A guide rail is screwed down through counterbored holes in its top face. Rubber wipers slide over that face, and any open hole would collect chips and feed them to the wipers. Design the plug that closes each hole.

- Hole: drilled 9.5 mm, with some scatter upward; 8.5 mm deep; 45 degree mouth opening to 9.9 mm.
- A screw head 5 mm high stands on the hole's floor.
- The plug's face must finish flush with the rail and stay there while the wipers pass.
- It is tapped in by hand after the rail has been bolted down.
- Chips, oil mist, 10 to 50 °C.
- 300,000 a year.

Above the screw head 3.5 mm are free. A plug 2.8 mm high fits there and can be driven flush without touching the head.

A drilled hole varies too much for a plain press fit. The plug is therefore 9.6 mm across and has six small ribs reaching 9.9 mm, which crush as far as each hole demands. In a hole of just 9.5 mm the plug itself is squeezed as well, by 0.1 mm or about 1%, which acetal bears. At the inner end plug and ribs have a 0.3 mm chamfer. That brings the ribs down to 9.3 mm there, so the plug starts into the 9.5 mm hole by itself.

Acetal resists oil and is tough enough for the ribs to deform without breaking off. At 300,000 a year the plug is injection moulded. It is hollowed 1.6 mm deep from the inner end, leaving a face 1.2 mm thick and a wall about 1.2 mm thick, so that the face does not sink as it cools.

The model, in CadQuery:

```python
"""Hole cap, drawn upside down: its outer face lies at z = 0 and its inner end points up."""

import math

import cadquery as cq

COVER_D, COVER_H, COVER_WALL = 9.6, 2.8, 1.2  # caps that close the counterbores flush
CRUSH_RIBS, CRUSH_R, CRUSH_D = 6, 0.5, 9.9  # ribs round each cap, which the counterbore crushes
LEAD = 0.3
DRAFT = 0.6

ribs = (
    cq.Workplane("XY")
    .polarArray(CRUSH_D / 2 - CRUSH_R, 180 / CRUSH_RIBS, 360, CRUSH_RIBS)
    .circle(CRUSH_R)
    .extrude(COVER_H)
    .faces(">Z")
    .edges()
    .chamfer(LEAD)
)

pocket_r = COVER_D / 2 - COVER_WALL
floor_r = pocket_r - (COVER_H - COVER_WALL) * math.tan(math.radians(2 * DRAFT))
cover = (
    cq.Workplane("XZ")
    .polyline(
        [
            (0, 0),
            (COVER_D / 2, 0),
            (COVER_D / 2, COVER_H - LEAD),
            (COVER_D / 2 - LEAD, COVER_H),
            (pocket_r, COVER_H),
            (floor_r, COVER_WALL),
            (0, COVER_WALL),
        ]
    )
    .close()
    .revolve(360, (0, 0, 0), (0, 1, 0))
    .union(ribs)
)

result = cover
```
